We need the roof and sides of the tunnel that guides a drone's lithium battery in from the tail; 2,000 a year. Datum: aircraft centre at the shell seam, x aft, z up.

- Pack: 56 wide at mid-height, 42 high, 0.57 kg, axis at z -13.3. It slides on rails of the lower shell, and its nose stops at x -72. From x 70.5 to 74 it widens to 58.6. The nose must be within 0.3 a side before it meets its connector.
- Lower shell: four bosses at (±34, ±54), tops at z -14, for 2.2 mm tapping screws from below.
- Centre plate: underside at z 9.5, over the middle of the tunnel, with a 20 x 20 hole at its centre.
- Radio board: underside at z 14.5, two 2.2 mm tapping screws at (57, ±15).
- Ends: stay between x -77 and 76.

The cells get warm and need air above them. Expect 17 N from the pack in a 3 g jolt.

Beside lithium cells the plastic has to resist flame, so this is PC-ABS V0. An open-bottomed tunnel comes straight out of a two-part mould with 1° of draft, and 2,000 a year pay for the tool.

The roof lies 0.3 above the pack and is 1.4 thick, which puts its top at z 9.4. That is only 0.1 under the centre plate, so flatness needs checking.

A close fit over the whole length would make the pack drag. The sides therefore leave about 0.7 at mid-height and ramp in between x -48 and -58 to 0.3, where only the nose is guided. The last 5 mm at the tail flare by 1.5 to catch the pack and clear its wider end.

Four ribbed feet reach out to the bosses; 17 N is about 4.25 N a foot. The wall pulls 25 inboard of the screw, and the foot pries on its outer edge, 3.4 beyond it, so the screw takes 4.25 x 28 / 3.4 = 35 N. In PC-ABS it holds a few hundred. Two posts on the roof lift the radio. Two 30 x 34 windows let air reach the pack. The front one is open; over the other the centre plate leaves only its 20 x 20 hole. The end faces lean 3.5°, because the mould's halves shut on each other there.

The part in CadQuery (millimetres):

```python
"""Battery bay. The roof and sides of the battery's tunnel."""

import math
import cadquery as cq

BOTH = (1, -1)
DRAFT = 1  # on moulded walls; bosses take half, pilot holes none
SHUT_OFF = 3.5  # on edges beside which a mould's cavity shuts on its core
PILOT = 1.8
BOSS = 4.8
BAY_SCREWS = [(sx * 34, sy * 54) for sx in BOTH for sy in BOTH]
BAY_FOOT_Z = -14
RADIO_X, RADIO_EARS, RADIO_Z = 57, 15, 14.5  # the radio lies across the bay
PACK_Z = -13.3
PACK_HALF_WIDTH = 28
PACK_HALF_HEIGHT = 21
PACK_PLAY = 0.3
BAY_FRONT, BAY_REAR, BAY_WALL, BAY_MOUTH, BAY_FLARE = -74, 75, 1.4, 5, 1.5
BAY_THROAT = (-58, -48)  # the ramp ahead of which the bay's sides hold the pack's nose to its play


def level(z):
    return cq.Workplane("XY", origin=(0, 0, z))


def post(at, d, z0, z1, draft=DRAFT / 2):
    """A boss that is d across at z0, and widens down toward z1."""
    length = z0 - z1
    grown = d / 2 + length * math.tan(math.radians(draft))
    return cq.Solid.makeCone(grown, d / 2, length, cq.Vector(*at, z1), cq.Vector(0, 0, 1))


def slab(x0, x1, y0, y1, z0, z1, draft=0, r=0):
    """A pad or rib that has these sides at z0, and widens down toward z1."""
    g = (z0 - z1) * math.tan(math.radians(draft))
    root = cq.Sketch().rect(abs(x1 - x0) + 2 * g, abs(y1 - y0) + 2 * g)
    if r:
        root = root.vertices().fillet(r + g).reset()
    return (
        cq.Workplane("XY", origin=((x0 + x1) / 2, (y0 + y1) / 2, z1))
        .placeSketch(root)
        .extrude(z0 - z1, taper=draft)
    )


BAY_HALF, BAY_ROOF = PACK_HALF_WIDTH + PACK_PLAY, PACK_Z + PACK_HALF_HEIGHT + PACK_PLAY
RADIO_SCREWS = [(RADIO_X, s * RADIO_EARS) for s in BOTH]


def bay_tunnel(wall=0):
    """The tunnel's inside, or with a wall its outside; it flares at the mouth and narrows at the throat."""
    lean, sections = math.tan(math.radians(DRAFT)), []
    throat = (BAY_ROOF - PACK_Z) * lean
    for x, flare, narrow in (
        (-120, 0, throat),
        (BAY_THROAT[0], 0, throat),
        (BAY_THROAT[1], 0, 0),
        (BAY_REAR - BAY_MOUTH, 0, 0),
        (BAY_REAR + BAY_MOUTH, 2 * BAY_FLARE, 0),
    ):
        grow = wall + flare
        half, top = BAY_HALF + grow - narrow, BAY_ROOF + grow
        bottom = BAY_FOOT_Z - 1
        foot = half + (top - bottom) * lean
        section = (
            cq.Sketch()
            .polygon([(-foot, bottom), (foot, bottom), (half, top), (-half, top), (-foot, bottom)])
            .vertices(">Y")
            .fillet(3 + grow)
            .reset()
        )
        sections.append(section.moved(cq.Location((0, 0, x))))
    return cq.Workplane("YZ").placeSketch(*sections).loft(ruled=True)


def bay_length():
    """What lies between the bay's two ends, which lean in from its feet."""
    high = BAY_ROOF + 4 - BAY_FOOT_Z
    lean = high * math.tan(math.radians(SHUT_OFF))
    return slab(BAY_FRONT + lean, BAY_REAR - lean, -40, 40, BAY_FOOT_Z + high, BAY_FOOT_Z, SHUT_OFF)


bay = bay_tunnel(BAY_WALL).intersect(bay_length())
for x, y in BAY_SCREWS:
    s = math.copysign(1, y)
    bay = (
        bay.union(slab(x - 3.4, x + 3.4, s * 20, y + s * 3.4, BAY_FOOT_Z + 1.6, BAY_FOOT_Z, DRAFT, 3.3))
        .union(slab(x - 0.6, x + 0.6, s * 20, y, BAY_FOOT_Z + 7, BAY_FOOT_Z, DRAFT))
        .union(post((x, y), BOSS, BAY_FOOT_Z + 8.5, BAY_FOOT_Z))
    )
for p in RADIO_SCREWS:
    bay = bay.union(post(p, BOSS, RADIO_Z, BAY_ROOF + 1))
bay = bay.cut(bay_tunnel())

# cooling windows
for x in (-48, 0):
    bay = bay.cut(slab(x - 15, x + 15, -17, 17, BAY_ROOF + 3, BAY_ROOF - 1, r=5))

bay = bay.cut(level(BAY_FOOT_Z - 1).pushPoints(BAY_SCREWS).circle(PILOT / 2).extrude(8))
bay = bay.cut(level(RADIO_Z - 5.5).pushPoints(RADIO_SCREWS).circle(PILOT / 2).extrude(6.5))

result = bay
```
